Removable side panel of a floor cart, between a door and the front corner; 40 a year. Distances in mm forward of the cart's middle, heights from the floor.

- It lies on rails at heights 130 and 510, and covers the edge of the ledge above them, whose top is at 545. The corner is at 2379, the door's hinge line at 440.
- Both rails have M6 threads at 520, 880, 1380 and 1880. The corner post has two at 2353, heights 170 and 510.
- Hinges 42 wide and 55 high, centred at 145 and 495, stay on the cart.
- So does a safety edge, from 2055 to the corner, between 110 and 150 high.
- Behind it at 1280: a flashing beacon, height 335, and a grease nipple, height 430. The beacon must be seen, and the nipple reached, from outside.
- It carries a stop button's cup, 84 square, at 2125, height 322, with screws 52 either way; and a pendant socket with a 27 body at 575, height 210, with screws 26 above and below.
- Nothing below 100.

The panel must lift straight off while hinges and safety edge stay put, so I notch it round them with 1 mm to spare. Ten M6 screws hold it to the cage.

It is 4 mm S235 sheet, 1938 × 435 mm, flat, with its outline and windows cut in one pass. The thickness lets the cup and the pendant socket screw into M4 threads in the sheet itself, without nuts behind. The cup's window is 88 mm square, 2 mm clear all round.

At 1280 the openings form a wheel emblem. Its 78 mm eye lets the beacon flash through, a 100 × 44 mm window above admits the grease gun, and the rest vents the bay. Bridges 14 mm wide keep the inner pieces attached.

The lower edge is 110 mm off the floor.

The part in CadQuery (millimetres):

```python
"""Front door skirt.

x runs rearward from the cart's middle, so all places on this skirt are negative; y is the height from the floor, which the names call Z; z = 0 lies on the rails.
"""

import cadquery as cq

LEDGE_Z = 545
BODY_Y = 2375
SKIRT_T, SKIRT_Z, SEAM = 4, 110, 1
FLANGE_T = 15
UNDER_Z = LEDGE_Z - FLANGE_T
END_Y = BODY_Y + SKIRT_T
FRONT_MARK_Y = -1280
TUBE = 40
RAIL_ZS = (SKIRT_Z + TUBE / 2, UNDER_Z - TUBE / 2)
CORNER_SCREW, CORNER_SCREW_ZS = 22, (170, RAIL_ZS[1])
HINGE_SIDE_SCREW_Y = 520  # the skirts are notched round hinges and safety edges, and come off by their own screws
SIDE_SCREW_YS = (880, 1380, 1880)
MARK_Z, MARK_W, MARK_TOP, MARK_STEP = 335, 400, 117, 58  # the wheel mark, cut through as a vent
MARK_R, MARK_ARC, MARK_EYE, MARK_BOX = 176, (100, 128), 78, (100, 44)
MARK_LINE, MARK_BRIDGE = 7, 14
STOP_Y = 2125
STOP_Z = 322
CUP = 84
CUP_SCREW = 52
WINDOW_PLAY = 2
DOOR_Y = 440
HINGE_ZS = (145, 495)
HINGE_W = 42
HINGE_H = 55
SOCKET_Y, SOCKET_Z, SOCKET_HOLE, SOCKET_SCREW = -575, 210, 28, 26
BUMPER_L = 320
BUMPER_H = 40
SCREW_HOLE, TAP_HOLE = 6.6, 4


def bracket(inset):
    shoulder = MARK_TOP - MARK_STEP
    r, x = MARK_R - inset, MARK_W / 2 - inset
    return (
        cq.Workplane()
        .moveTo(-r, 0)
        .threePointArc((0, -r), (r, 0))
        .lineTo(r, shoulder - 16 + inset / 2)
        .lineTo(x, shoulder + inset / 2)
        .lineTo(x, MARK_TOP - inset)
        .lineTo(-x, MARK_TOP - inset)
        .lineTo(-x, shoulder + inset / 2)
        .lineTo(-r, shoulder - 16 + inset / 2)
        .close()
        .extrude(SKIRT_T)
    )


def wheel_mark():
    """A wheel in its bracket, as a stencil with bridges."""
    top_bridge = cq.Workplane().center(0, MARK_TOP).rect(MARK_BOX[0] + 2 * MARK_BRIDGE, 4 * MARK_LINE).extrude(SKIRT_T)
    side_bridges = cq.Workplane().center(0, MARK_BRIDGE).rect(MARK_W + 2, MARK_BRIDGE).extrude(SKIRT_T)
    low_bridges = cq.Workplane().polarArray(MARK_R, -130, 80, 2).rect(4 * MARK_LINE, MARK_BRIDGE).extrude(SKIRT_T)
    outline = bracket(0).cut(bracket(MARK_LINE)).cut(top_bridge).cut(side_bridges).cut(low_bridges)

    above = (
        cq.Workplane()
        .polyline([(0, -MARK_ARC[0] / 2), (MARK_R, MARK_ARC[0] / 3), (MARK_R, MARK_R), (-MARK_R, MARK_R), (-MARK_R, MARK_ARC[0] / 3)])
        .close()
        .extrude(SKIRT_T)
    )
    middle_bridge = cq.Workplane().rect(MARK_BRIDGE, 2 * MARK_R).extrude(SKIRT_T)
    arcs = cq.Workplane().circle(MARK_ARC[1]).circle(MARK_ARC[0]).extrude(SKIRT_T).cut(above).cut(middle_bridge)

    eye = cq.Workplane().circle(MARK_EYE / 2).extrude(SKIRT_T)
    box = cq.Workplane().center(0, MARK_TOP - MARK_BOX[1] / 2).rect(*MARK_BOX).extrude(SKIRT_T)
    return outline.union(arcs).union(eye).union(box)


DOOR_SIDE_SCREWS = [(-p, z) for p in (HINGE_SIDE_SCREW_Y, *SIDE_SCREW_YS) for z in RAIL_ZS] + [(CORNER_SCREW - BODY_Y, z) for z in CORNER_SCREW_ZS]
CUP_WINDOW = (CUP + 2 * WINDOW_PLAY, CUP + 2 * WINDOW_PLAY)
CUP_TAPS = [(x - STOP_Y, y + STOP_Z) for x in (-CUP_SCREW, CUP_SCREW) for y in (-CUP_SCREW, CUP_SCREW)]
SOCKET_TAPS = [(SOCKET_Y, SOCKET_Z + k * SOCKET_SCREW) for k in (-1, 1)]

# notches are (x, x, z, z): the skirt lifts off past what stands in them
(low, high), reach = HINGE_ZS, HINGE_H / 2 + SEAM
hinge_x = -(DOOR_Y + HINGE_W + SEAM)
notches = [
    (-END_Y, -(BODY_Y - BUMPER_L - SEAM), 0, RAIL_ZS[0] + BUMPER_H / 2 + SEAM),
    (hinge_x, -DOOR_Y, 0, low + reach),
    (hinge_x, -DOOR_Y, high - reach, high + reach),
]

skirt = (
    cq.Workplane()
    .box(END_Y - DOOR_Y - SEAM, LEDGE_Z - SKIRT_Z, SKIRT_T, centered=False)
    .translate((-END_Y, SKIRT_Z, 0))
)
for xa, xb, za, zb in notches:
    notch = cq.Workplane().center((xa + xb) / 2, (za + zb) / 2).rect(xb - xa, zb - za).extrude(SKIRT_T)
    skirt = skirt.cut(notch)

window = cq.Workplane().center(-STOP_Y, STOP_Z).rect(*CUP_WINDOW).extrude(SKIRT_T).edges("|Z").fillet(3)
skirt = skirt.cut(window).cut(wheel_mark().translate((FRONT_MARK_Y, MARK_Z, 0)))

for points, d in [(DOOR_SIDE_SCREWS, SCREW_HOLE), (CUP_TAPS + SOCKET_TAPS, TAP_HOLE), ([(SOCKET_Y, SOCKET_Z)], SOCKET_HOLE)]:
    skirt = skirt.cut(cq.Workplane().pushPoints(points).circle(d / 2).extrude(SKIRT_T))

result = skirt
```
